Users open this door, of which 200 are made a year, to change optical filters in a cell sorter's cabinet. From the front left corner on the bench, it turns on two upright pivots at x = 10, y = 24, z = 100 and 520, whose lugs are welded inside its left corner, and it opens 106°. The cabinet's front edges lie at y = 40; shut, the door stops on the edge of a wall at x 693–695. Its knob latch seats on the outer face at y = 0, x = 642, z = 335, with an M22 thread and a nut behind. A lid begins at z = 619 above and a hood at x = 701 to the right. The door carries its own weight, is pulled with about 10 N and is wiped with ethanol.

The left edge is the critical one, because it turns inward as the door opens. Its return is 35 mm deep. The return's outer corner is then √(10² + 11²) = 14.9 mm from the pivot and swings back to y = 38.9, 1.1 mm short of the cabinet. At 40 mm deep it would strike.

The right return is 40 mm deep on purpose: its edge meets the wall and is the door's stop. Top and bottom returns are 35 mm. Together the four stiffen a 1.5 mm skin of 695 x 587 mm.

I use DC01, cut by laser and folded on a brake. The left corner is bent over a tool to an outer radius of 18 mm, and the top and bottom returns stop short of this curve. About 0.49 m² of sheet weighs 0.49 x 1.5 x 7.85 = 5.8 kg, or 57 N. At 340 mm from the pivots it loads each sideways with 57 x 340 / 420 = 46 N.

The latch needs one 22.3 mm hole.

The part in FreeCAD (millimetres):

```python
"""Cabinet door."""

import math

import FreeCAD as App
import Part
from FreeCAD import Vector

CAB_W = 695
CAB_TOP = 612
FOOT_H = 25
SKIN = 1.5
FRONT = 40
DOOR_R = 18
DOOR_RETURN = 35
KNOB = (642, 335)


def flange(a, b, leg, t, r=None):
    """A square bend, inner radius r or t, on the front edge a-b of a sheet that lies left of it; leg is the outside length, towards +y."""
    r = r or t
    R = r + t
    s = math.sqrt(0.5)
    along = b - a
    out = Vector(along).normalize().cross(Vector(0, -1, 0))

    def at(u, v):
        return a + out * u + Vector(0, v, 0)

    outer = Part.Arc(at(0, 0), at(R * s, R - R * s), at(R, R)).toShape()
    end = Part.makePolygon([at(R, R), at(R, leg), at(r, leg), at(r, R)])
    inner = Part.Arc(at(r, R), at(r * s, R - r * s), at(0, t)).toShape()
    root = Part.makeLine(at(0, t), at(0, 0))
    section = Part.Wire([outer] + end.Edges + [inner, root])
    return Part.Face(section).extrude(along)


inset = 2 * SKIN
left, right = DOOR_R + 6, CAB_W - inset
bottom, top = FOOT_H + inset, CAB_TOP - inset

sheet = Part.makeBox(right - DOOR_R, SKIN, top - bottom, Vector(DOOR_R, 0, bottom))
fold = flange(Vector(DOOR_R, 0, top), Vector(DOOR_R, 0, bottom), DOOR_RETURN, SKIN, DOOR_R - SKIN)

corners = [Vector(left, 0, bottom), Vector(right, 0, bottom), Vector(right, 0, top), Vector(left, 0, top)]
flanges = [flange(a, b, leg, SKIN) for a, b, leg in zip(corners, corners[1:], (DOOR_RETURN, FRONT, DOOR_RETURN))]
door = sheet.multiFuse([fold] + flanges).removeSplitter()

door = door.cut(Part.makeCylinder(22.3 / 2, 3 * SKIN, Vector(KNOB[0], -SKIN, KNOB[1]), Vector(0, 1, 0)))

result = door
Part.show(result)
```
